Joins a stepper motor to the steel block that carries a lift stage's screw. Datum: the block's face, distances along the screw.

- Block: 16 mm seat, 3.5 deep; four M4 threads at ±14 sideways, ±5 in height.
- Bearing pair: 22 mm outside, from 2 to 16 mm, under a shim, 0.3 mm nominal, chosen at fitting so that the seated retainer nips the outer rings. The screw's 10.5 mm neck reaches the pair through the block. A 37.5 mm retainer clamps it with the same four screws.
- Coupling: 25 mm diameter, from 26.5 to 56.5 mm. Its M3 clamp screws, at 30.5 and 52.5 mm and 7.5 off the axis toward the back, are tightened from below.
- Motor at 59 mm: 56.4 square, 38.1 pilot, four M4 screws on a 47.14 square.
- Connector cover on the back: two M2.5 screws at 27.7 mm, ±5 in height.
- Room: 30 mm above and below the axis.
- Load: 1.06 kg motor overhung, 1.9 N·m. Stalled at the top stop, the screw pulls the bearings toward the block with up to 1.7 kN.
- 120 a year.

Bearings and motor must share one axis, so a single piece holds both. I mill it from 6061, 56.4 mm square like the motor, which leaves 1.8 mm above and below.

One 38.15 mm bore from the motor's end centres the pilot and gives the coupling and retainer their room. The walls stay 9 mm thick at their thinnest, stiff enough for the overhung motor. The end wall is 16.3 mm thick. Its 22 mm bearing seat is 14.3 mm deep, the nominal length of pair and shim, and a 2 mm lip stops the outer ring. A shallow relief lets the lip bear only on that ring's outer 2 mm. The block backs nearly all of that, so the screw's 1.7 kN only squeezes the lip, at about 15 N/mm².

A 15.96 mm spigot, 3 mm long, centres the housing in the block. Four plain holes through the end wall let the retainer's screws reach the block, so one set clamps everything.

Two 7 mm holes from below reach the coupling's screws. The motor's M4 threads are blind, 10 mm deep.

The model, in OpenSCAD:

```openscad
// Housing. Along z from the drive block's face; x points down in the product.

$fn = 96;
eps = 0.01;

OUTER_X = 90;  // the block's middle; sizes named _X run along the screw from the stage's centre
PILOT_FIT = 0.04;  // of a spigot in its seat
LEAD_IN = 0.3;
CLEAR = 4.5;  // M4, ISO 273 medium
PITCH = 0.7;  // M4
DRIVE_T = 16;
HOUSING_X = OUTER_X + DRIVE_T / 2;
HOUSING_L = 59;
FRAME = 56.4;
HOUSING_R = 3;
SPIGOT_D = 16;
SPIGOT_L = 3;
LIP_T = 2;
LIP_D = 13;
LIP_RELIEF_D = 18;
LIP_RELIEF = 0.5;
BEARING_D = 22;
BEARING_W = 7;
NIP_T = 0.3;
BEARING_X = HOUSING_X + LIP_T;
PAIR_END = BEARING_X + 2 * BEARING_W;
RETAINER_X = PAIR_END + NIP_T;
SEAT_X = 124.5;
COUPLING_L = 30;
HUB_L = 8;
CLAMP_Y = 7.5;
CLAMP_X = [SEAT_X + HUB_L / 2, SEAT_X + COUPLING_L - HUB_L / 2];
KEY_HOLE = 7;  // reaches the coupling's screws from below
BLOCK_SCREW = [14, 5];  // four screws draw retainer, housing and drive block together
MOTOR_TAP = 10;
MOTOR_DRILL = 12.5;
MOTOR_PITCH = 47.14;
PILOT_D = 38.1;
PILOT_PLAY = 0.05;
COVER_X = 121;
COVER_SCREW = [4.7, 5];
FLOOR = RETAINER_X - HOUSING_X;

// The children at a point mirrored about both centre lines.
module quarters(x, y) {
    for (a = [-1, 1], b = [-1, 1])
        translate([a * x, b * y, 0]) children();
}

// Cutter for a fitting hole that runs down from z = 0, with a lead-in at its mouth.
module bore(d, depth) {
    r = d / 2;
    rotate_extrude()
        polygon([
            [0, eps], [r + LEAD_IN, eps], [r + LEAD_IN, 0],
            [r, -LEAD_IN], [r, -depth], [0, -depth]
        ]);
}

// Cutter for a blind tapped hole that runs down from z = 0.
module blind_thread(size, tapped, drilled) {
    r = (size - PITCH) / 2;
    rotate_extrude()
        polygon([
            [0, eps], [size / 2, eps], [size / 2, -tapped],
            [r, -tapped], [r, -drilled], [0, -drilled - r * tan(20)]
        ]);
}

module spigot() {
    r = (SPIGOT_D - PILOT_FIT) / 2;
    rotate_extrude()
        polygon([
            [0, -SPIGOT_L], [r - LEAD_IN, -SPIGOT_L],
            [r, LEAD_IN - SPIGOT_L], [r, eps], [0, eps]
        ]);
}

difference() {
    union() {
        linear_extrude(HOUSING_L)
            offset(r = HOUSING_R)
                square(FRAME - 2 * HOUSING_R, center = true);
        spigot();
    }

    translate([0, 0, HOUSING_L]) {
        bore(PILOT_D + PILOT_PLAY, HOUSING_L - FLOOR);  // NEMA 23 pilot
        quarters(MOTOR_PITCH / 2, MOTOR_PITCH / 2)
            blind_thread(4, MOTOR_TAP, MOTOR_DRILL);
    }

    translate([0, 0, FLOOR])
        bore(BEARING_D, RETAINER_X - BEARING_X);
    translate([0, 0, LIP_T - LIP_RELIEF])
        cylinder(d = LIP_RELIEF_D, h = FLOOR - LIP_T);
    translate([0, 0, -SPIGOT_L - eps])
        cylinder(d = LIP_D, h = SPIGOT_L + FLOOR);
    quarters(BLOCK_SCREW[1], BLOCK_SCREW[0])
        translate([0, 0, -eps])
            cylinder(d = CLEAR, h = FLOOR + 2 * eps);

    for (x = CLAMP_X)
        translate([0, CLAMP_Y, x - HOUSING_X])
            rotate([0, 90, 0])
                cylinder(d = KEY_HOLE, h = FRAME);

    for (side = [-1, 1])
        translate([side * COVER_SCREW[1], 0, COVER_X + COVER_SCREW[0] - HOUSING_X])
            rotate([-90, 0, 0])
                cylinder(d = 2.5, h = FRAME);
}
```
